Six springs push this moving plate against a friction ring to hold a motor shaft, and an electromagnet pulls it back 0.2 mm to release it. From the shaft axis, the springs press on radius 22.5 and are 9.5 mm across; the magnet's inner pole ends at radius 30 and sends about 2.0 mWb across to an outer pole between radii 42 and 53. The friction ring covers radii 35 to 43 on the other face, 8 mm posts at 0°, 120° and 240° on radius 48 must take the plate's share of the torque, 13.7 N m, and 7 mm screw heads stand between them at 60°, 180° and 300°. A circlip on the shaft reaches radius 15.9 within the plate's thickness; the cavity is 120 mm across, and 5,000 plates are needed a year.

Thickness comes from the flux. At radius 30 it crosses 2π × 30 × 6 = 1,131 mm² in a 6 mm plate, which is 1.77 T. A 5 mm plate would need 2.1 T, where mild steel is saturated and pull is lost.

The bore has little freedom. It must clear the circlip at radius 15.9 and still support the springs, whose inner edge is at 17.75. I make it 35 mm.

The outside is 106 mm, as wide as the outer pole. Six open notches, 8.3 mm wide, centre on radius 48. Three slide on the posts, each taking 13.7/(3 × 0.048) = 95 N, and three clear the screw heads. They end at radius 43.85, just outside the friction ring, so its face runs on unbroken steel.

The plate is fine-blanked for square notch flanks, ground flat on both faces because the gap is only 0.2 mm, and phosphated.

The part in CadQuery (millimetres):

```python
"""Brake armature."""

import math
import cadquery as cq

BRAKE_D = 106
BRAKE_SCREW_R, BRAKE_SCREWS, PLATE_SCREWS = 48, (60, 180, 300), (0, 120, 240)  # three fix the unit, three hold it together
ARMATURE_T = 6
ARMATURE_BORE = 35
BRAKE_NOTCH = 8.3


def notched_disc(d, angles, thickness):
    """Notched for the spacers, or for the heads of the screws that fix the brake."""
    notches = (
        cq.Workplane("XY")
        .polarArray(BRAKE_SCREW_R + BRAKE_NOTCH, min(angles), 360, len(angles))
        .slot2D(3 * BRAKE_NOTCH, BRAKE_NOTCH)
        .extrude(thickness)
    )
    return (
        cq.Workplane("XY")
        .circle(d / 2)
        .extrude(thickness)
        .cut(notches)
        .edges("|Z")
        .filter(lambda e: math.hypot(e.Center().x, e.Center().y) > d / 2 - 0.01)
        .fillet(1.5)
    )


armature = (
    notched_disc(BRAKE_D, BRAKE_SCREWS + PLATE_SCREWS, ARMATURE_T)
    .faces(">Z")
    .workplane(origin=(0, 0, 0))
    .hole(ARMATURE_BORE)
)

result = armature
```
